One of two side plates that hold a wrist joint's rotor to the yoke behind it. Origin: the joint's axis, on the rotor's end face; x points to the yoke, z outward.

- Rotor: 60 mm; twelve M6 threads on a 49 circle, the first at 15°. Six of them, at 45, 105, 165, 195, 255 and 315°, have seats for hollow dowels, 8 outside and 6 long, half in each piece.
- Yoke: flush with the rotor's end, from x = 61 to 77. M6 threads with the same dowel seats at x = 69, y = ±19.5 and ±31.
- A 29.9 mm spindle with an O-ring passes through on the axis.
- The joint's housing turns about the rotor, with its end cap at z = -1. The cap's sea seal, an O-ring 68 x 2.5, and its acetal thrust ring, 75.6 mm inside and 82 mm outside, run on the plate's inner face.
- A bridge sweeps over at z = 11, and its foot round the edge: stay within 46 mm of the axis and of the x axis.

Through the plate: a torque of up to 390 N m, either way, and 3.5 kN along x. Seawater. 20 a year.

The plate passes torque from a ring of screws to a row of four. Screw friction alone shouldn't carry it, so hollow dowels round the M6 take the shear. At the rotor six share 390/0.0245 = 15.9 kN, or 2.7 kN each, and the pull along x adds 0.6 kN. At the yoke the outer pair sees about 4.5 kN each from the torque and 0.9 kN from the pull. All ten seats are reamed 8 mm, 3.1 deep, in one setting, so that the dowels go in together.

The bridge leaves 11 mm, so the plate is 10 thick and every screw head is sunk 6 mm, flush with the face. The outline is simple: a 40 mm round about the axis, running on 80 mm wide to x = 77, the yoke's far edge. That covers the outer screws and keeps 6 mm inside the limit. It also reaches 3.5 mm past the cap's sea seal, and covers at least 2.2 mm of the thrust ring's 3.2 mm width. No hole comes under either, and the inner face is finished to Ra 0.4 µm where they run.

The middle has a 30 mm bore with a lead-in for the spindle's O-ring. Grade 5 titanium, milled from plate, suits the sea and saves weight at the arm's end. The outer edge has a 1 mm chamfer.

The model, in FreeCAD:

```python
"""Front yaw plate."""

import math
import FreeCAD as App
import Part
from FreeCAD import Vector

YOKE_LENGTH = 140
LEAD_IN = 0.5
M6_CLEAR, M6_COUNTERBORE = 6.6, 11
HOLLOW_DOWEL = (6.3, 8, 6)
ROTOR_SCREWS, ROTOR_CIRCLE = 12, 24.5
SPINDLE_D = 30
PLATE_T = 10
YOKE_FROM = 63
YOKE_TO = 79
YAW_PLATE_R = 40
YAW_PLATE_SCREWS = (19.5, 31)
YOKE_MIDDLE = (YOKE_FROM + YOKE_TO) / 2


def polar(radius, angle):
    return radius * math.cos(math.radians(angle)), radius * math.sin(math.radians(angle))


def ring(radius, count, start=0):
    return [polar(radius, start + 360 * k / count) for k in range(count)]


def both(spots):
    """The spots and their images across the x axis."""
    return [(x, side * y) for x, y in spots for side in (1, -1)]


def at_z(z, spots):
    return [Vector(a, b, z) for a, b in spots]


ROTOR_SPOTS = ring(ROTOR_CIRCLE, ROTOR_SCREWS, 15)
ROTOR_DOWELS = [place for k, place in enumerate(ROTOR_SPOTS) if min(k, ROTOR_SCREWS - 1 - k) % 2]  # alike from either end


def drilled(points, d, depth):
    """Cylinders that go up from the points."""
    return [Part.makeCylinder(d / 2, depth, point) for point in points]


def cleared(spots, sink):
    """Clearance holes for M6 through the plate, counterbored by sink from the top."""
    return (drilled(at_z(0, spots), M6_CLEAR, PLATE_T)
            + drilled(at_z(PLATE_T - sink, spots), M6_COUNTERBORE, sink))


def dowel_seats(spots):
    """Seats round M6 screws for the hollow dowels that carry a joint's shear."""
    return drilled(at_z(0, spots), HOLLOW_DOWEL[1], HOLLOW_DOWEL[2] / 2 + 0.1)


radius = YAW_PLATE_R
length = YOKE_LENGTH - YOKE_FROM
screws = YAW_PLATE_SCREWS
row = YOKE_LENGTH - YOKE_MIDDLE
row_spots = both([(row, y) for y in screws])

# a round end about the spindle and a square end at the yoke
nose = Part.Arc(Vector(0, radius, 0), Vector(-radius, 0, 0), Vector(0, -radius, 0)).toShape()
sides = Part.makePolygon([Vector(0, -radius, 0), Vector(length, -radius, 0),
                          Vector(length, radius, 0), Vector(0, radius, 0)])
plate = Part.Face(Part.Wire([nose] + sides.Edges)).extrude(Vector(0, 0, PLATE_T))

rim = [e for e in plate.Edges if abs(e.CenterOfMass.z - PLATE_T) < 1e-3]
plate = plate.makeChamfer(1, rim)

plate = plate.cut(cleared(ROTOR_SPOTS + row_spots, 6))
plate = plate.cut(dowel_seats(ROTOR_DOWELS + row_spots))

# the spindle's seat with its lead-in
plate = plate.cut(Part.makeCylinder(SPINDLE_D / 2, PLATE_T))
plate = plate.cut(Part.makeCone(SPINDLE_D / 2, SPINDLE_D / 2 + LEAD_IN, LEAD_IN, Vector(0, 0, PLATE_T - LEAD_IN)))

result = plate
Part.show(result)
```
